The rear cover of a key switch carries three live terminals and the rotor's rear bearing. z runs back from the switch's front.

- Housing: seat at z 39.8, bore 34 mm; teeth 3 mm wide and 1.3 mm high at 28°, 140° and 252°, from radius 16 outward. Its rim is folded over the cover from z 41.4 with a 1 mm inside radius.
- Terminals at the same angles, radius 8.5: contact end at z 41.3, 7 mm knurled foot to z 45, 6.2 mm neck to z 46, 7.5 mm head beyond. Each must resist 1.2 N·m.
- Rotor shank: 7.4 mm, ending at z 44.3.
- Contact plate: 24.8 mm disc, sprung rearward, with 1.1 mm pips reaching radius 10.8. At OFF it must rest clear of the terminals, with its pips in air.

Insulation to UL 94 V-0, 12 V, 15 A. We build 100,000 a year.

Terminals that must neither turn nor pull out are best moulded in. Glass-filled PBT, V-0 grade, insulates and holds its size, and one mould half can set both the contact ends and the plate's rest.

- A ledge at z 40.7 stops the plate 0.6 mm before the terminals. The pips then end at z 41.8, and the cup's floor at z 42.2 leaves them 0.4 mm of air. The ledge starts at radius 11.2, outside the pips' path.
- Plastic grips each foot over 2.8 mm. At 1.2 N·m that is 343 N on 62 mm², or 5.6 MPa, and the plastic round the neck resists pulling.
- A blind 7.6 mm socket to z 44.8 carries the shank.
- The flange is 33.8 mm across and ends at z 42.4 with a 1 mm round, to suit the folded rim. Notches with 0.2 mm of play take the teeth.
- The gate sits on a 0.7 mm flat at the flange's edge, where the rim hides it.

The part in OpenSCAD (millimetres):

```openscad
// Base.

$fn = 96;
eps = 0.01;

// usual draft, running clearance and corner radius of castings and mouldings
DRAFT = 1;
PLAY = 0.2;
EDGE = 0.4;
BODY_D = 36;
RIM_BORE = 34;
ROLL_R = 1;
ROLL_Z = 41.4;
WALL = 2;
SEAT_Z = 39.8;
// teeth that key the base
TOOTH_W = 3;
TOOTH_H = 1.3;
SHANK_D = 7.6;
SOCKET_END = 44.8;
BASE_D = 29.4;
BASE_END = 46;
BASE_EDGE = 1.2;
FLANGE_D = RIM_BORE - PLAY;
FLANGE_END = ROLL_Z + ROLL_R;
CUP_D = 26;
CUP_Z = 42.2;
GATE_X = FLANGE_D / 2 - 0.7;  // a flat on the flange, under the rim: the gate's stub stays clear of the housing
// between the posts: it carries the moving contact while its pips hang in air
LEDGE_R = 11.2;
LEDGE_Z = 40.7;
LEDGE_GAP = 1.5;
POST_CIRCLE_R = 8.5;
BATTERY = 140;
POST_SPREAD = 112;
POST_TURNS = [BATTERY - POST_SPREAD, BATTERY, BATTERY + POST_SPREAD];  // starter, battery, ignition
// the post's knurled foot
FOOT_D = 7;
FOOT_L = 3.7;
WAIST_D = 6.2;
FACE_Z = 41.3;

socket = SHANK_D / 2;
ledge_h = CUP_Z - LEDGE_Z;

function xy(corner) = [corner[0], corner[1]];
function unit(v) = v / norm(v);

// Points of an arc that rounds corner p between its neighbours a and b.
function rounded(a, p, b, radius) =
    let (
        u = unit(a - p),
        v = unit(b - p),
        half = acos(u * v) / 2,
        centre = p + unit(u + v) * radius / sin(half),
        from = p + u * radius / tan(half) - centre,
        start = atan2(from[1], from[0]),
        sweep = (180 - 2 * half) * sign(cross(-u, v)),
        steps = ceil($fn * abs(sweep) / 360)
    )
    [for (i = [0:steps])
        centre + radius * [cos(start + sweep * i / steps), sin(start + sweep * i / steps)]];

// A polygon through corners [x, y], rounded where one is [x, y, radius].
module outline(corners) {
    n = len(corners);
    polygon([
        for (i = [0:n - 1])
            let (c = corners[i])
            each len(c) == 3
                ? rounded(xy(corners[(i + n - 1) % n]), xy(c), xy(corners[(i + 1) % n]), c[2])
                : [c]
    ]);
}

module at_posts(radius) {
    for (turn = POST_TURNS)
        rotate([0, 0, turn])
            translate([radius, 0, 0])
                children();
}

// A drafted opening of radius r at z = 0, open at both ends.
module drafted_opening(r, h) {
    slope = tan(3 * DRAFT);
    translate([0, 0, -eps])
        cylinder(h = h + 3 * eps, r1 = r + eps * slope, r2 = r - (h + 2 * eps) * slope);
}

module body() {
    rotate_extrude()
        outline([
            [0, SOCKET_END],
            [socket, SOCKET_END, EDGE],
            [socket, CUP_Z + EDGE],
            [socket + EDGE, CUP_Z],
            [CUP_D / 2, CUP_Z, 2 * EDGE],
            [CUP_D / 2 + 0.1, SEAT_Z],
            [FLANGE_D / 2, SEAT_Z],
            [FLANGE_D / 2, FLANGE_END, ROLL_R],
            [BASE_D / 2 + 0.1, FLANGE_END, EDGE],
            [BASE_D / 2, BASE_END, BASE_EDGE],
            [0, BASE_END]
        ]);
}

// flat for the gate
module gate_flat() {
    translate([GATE_X, -BODY_D / 2, SEAT_Z - eps])
        cube([WALL, BODY_D, BASE_END - SEAT_Z + 2 * eps]);
}

module ledge() {
    translate([0, 0, LEDGE_Z])
        difference() {
            cylinder(h = ledge_h + eps, d = CUP_D + WALL);
            drafted_opening(LEDGE_R, ledge_h);
            at_posts(POST_CIRCLE_R)
                drafted_opening(FOOT_D / 2 + LEDGE_GAP, ledge_h);
        }
}

// notches for the housing's teeth
module notches() {
    translate([0, 0, SEAT_Z - eps])
        at_posts(BODY_D / 2 - WALL - PLAY + WALL / 2)
            linear_extrude(TOOTH_H + PLAY + eps)
                square([WALL, TOOTH_W + PLAY], center = true);
}

// seats of the terminal posts
module posts() {
    translate([0, 0, FACE_Z])
        at_posts(POST_CIRCLE_R) {
            cylinder(h = FOOT_L, d = FOOT_D);
            cylinder(h = BASE_END - FACE_Z + eps, d = WAIST_D);
        }
}

module base() {
    difference() {
        union() {
            body();
            ledge();
        }
        gate_flat();
        notches();
        posts();
    }
}

base();
```
